Carrier tape is pulled off a reel at the end of a packing machine. The reel is clamped to a spindle that turns with it and overhangs its bearings. We need 40 of these spindles a year.

All positions are from the reel's back face.

- **Reel:** EIA-481, up to 381 mm in diameter and 15.4 mm wide, bore 13 mm +0.5/-0.2. Allow 50 N for its weight.
- **Reel clamp:** in front of the reel, 22 mm long, 12.8 mm bore, held by an M5 set screw. It comes off forward at each reel change.
- **Back flange:** 11 mm bore, from 1 to 9 mm behind. It must turn with the spindle and bear on the front bearing's inner ring.
- **Felt washer:** 13.1 mm bore, 1 mm thick, between the back flange and the reel.
- **Bearings:** 10 mm bore, 8 mm wide, at 9 to 17 mm and 22 to 30 mm behind.
- **Collar:** 10.03 mm bore, from 30 to 41 mm behind, with an M4 set screw at 37 mm. It holds the spindle in its bearings.
- **Misuse:** a hand pushing sideways on the tip, 232 mm in front, with 100 N must leave the spindle straight.

A round bar with its seats stepped down toward the back suits this job, because flange, bearings and collar can all go on from that end. I turn it from 12.7 mm bright bar. The untouched skin is the arbor, with 0.1 mm of play in the tightest reel bore of 12.8 mm.

The arbor reaches 232 mm in front of the reel's back face. A 100 N push on its tip acts 245 mm from the middle of the front bearing, where the spindle is 10.01 mm thick: 24,500 / (π x 10.01³ / 32) = 249 MPa. That is about where annealed free-machining stainless yields, so the bar is 17-4PH, bought aged. The reel's 50 N adds little: it acts only 21 mm from the same point.

The back flange is pressed on an 11.03 mm seat, up to the arbor's shoulder. The bearing seats are 10.01 mm, a light press fit; behind them the tail drops to 9.98 mm, so the bearings start freely and the collar slides on. A flat under the collar's screw keeps its burr below the surface. The arbor has no flat, so the clamp can be set tight against any reel. But the clamp's M5 screw then bears on the skin over which clamp and reels slide with 0.1 mm of play. A plain steel one, tightened anew at each reel change, would raise burrs there. So I ask the clamp's designer for an M5 screw with a brass tip, 16 mm long with the tip: the brass gives way before the arbor does.

The part in build123d (millimetres):

```python
"""Supply spindle."""

from build123d import *

UP = (0, 0, 1)
ORIGIN = [Location()]


def pm(size, middle=0):
    return (middle - size, middle + size)


def facing(way, x=0, y=0, z=0):
    """Places whose z axis points that way, on a grid: each coordinate is one value or several."""
    xs, ys, zs = (v if isinstance(v, (tuple, list)) else (v,) for v in (x, y, z))
    across = (0, 1, 0) if way[0] else (1, 0, 0)
    return [Plane((a, b, c), across, way).location for a in xs for b in ys for c in zs]


def on(frames, places):
    """The places, repeated in one frame or in several."""
    return [frame * place for frame in (frames if isinstance(frames, list) else [frames]) for place in places]


SHAFT_D, SHAFT_FLAT = 10, 4.5  # the flat's distance from the axis
BEARING_W = 8
JOURNAL_D = SHAFT_D + 0.01
SHAFT_END_D = SHAFT_D - 0.02
BRIGHT_BAR = 12.7  # the arbor keeps the skin of the stock
COLLAR_SCREW_Z = 7
ARBOR_D = BRIGHT_BAR
FLANGE_SEAT_D = 11
FELT_T = 1
SPINDLE_BEARINGS_Z = (-17, -30)
NOSE_Z = SPINDLE_BEARINGS_Z[0] + BEARING_W
SUPPLY_TIP = 232
SUPPLY_TAIL = -43


def block(x, y, z, places=ORIGIN, mode=Mode.ADD):
    """A box at each place; each size is a width about the middle, or (from, to)."""
    spans = [sorted(s) if isinstance(s, tuple) else pm(s / 2) for s in (x, y, z)]
    with Locations(*on(places, [Pos(*(lo for lo, _ in spans))])):
        Box(*(hi - lo for lo, hi in spans), align=Align.MIN, mode=mode)


def notch(x, y, z, places=ORIGIN):
    block(x, y, z, places, Mode.SUBTRACT)


def revolved(*points, mode=Mode.ADD):
    """An outline of (radius, z), turned about z."""
    with BuildSketch(Plane.XZ, mode=Mode.PRIVATE) as outline:
        Polygon(*points, align=None)
    revolve(outline.sketch, Axis.Z, mode=mode)


def turned(start, *steps, bore=0, edge=0.4):
    """A stepped round along z from start; each step is (diameter, z of its end). Both ends are chamfered."""
    points, z = [], start
    for d, end in steps:
        points += [(d / 2, z), (d / 2, end)]
        z = end
    first, last = points[0][0], points[-1][0]
    if edge:
        points = [(first - edge, start), (first, start + edge), *points[1:-1], (last, z - edge), (last - edge, z)]
    revolved((bore / 2, start), *points, (bore / 2, z))


def lead_in(shaft, z):
    """Chamfers the step of a shaft over which a hub goes on."""
    chamfer(shaft.edges().filter_by(GeomType.CIRCLE).filter_by_position(Axis.Z, z - 0.01, z + 0.01).sort_by(SortBy.RADIUS)[-1], 0.3)


def flats(*middles, height=SHAFT_FLAT):
    """Flats for set screws on a shaft along z."""
    notch(SHAFT_D, (height, SHAFT_D), 7, facing(UP, z=middles))


with BuildPart() as spindle:
    turned(SUPPLY_TAIL, (SHAFT_END_D, SPINDLE_BEARINGS_Z[1]), (JOURNAL_D, NOSE_Z + 0.5), (FLANGE_SEAT_D + 0.03, -FELT_T), (ARBOR_D, SUPPLY_TIP), edge=1)
    lead_in(spindle, NOSE_Z + 0.5)
    flats(SPINDLE_BEARINGS_Z[1] - COLLAR_SCREW_Z)

result = spindle.part
```
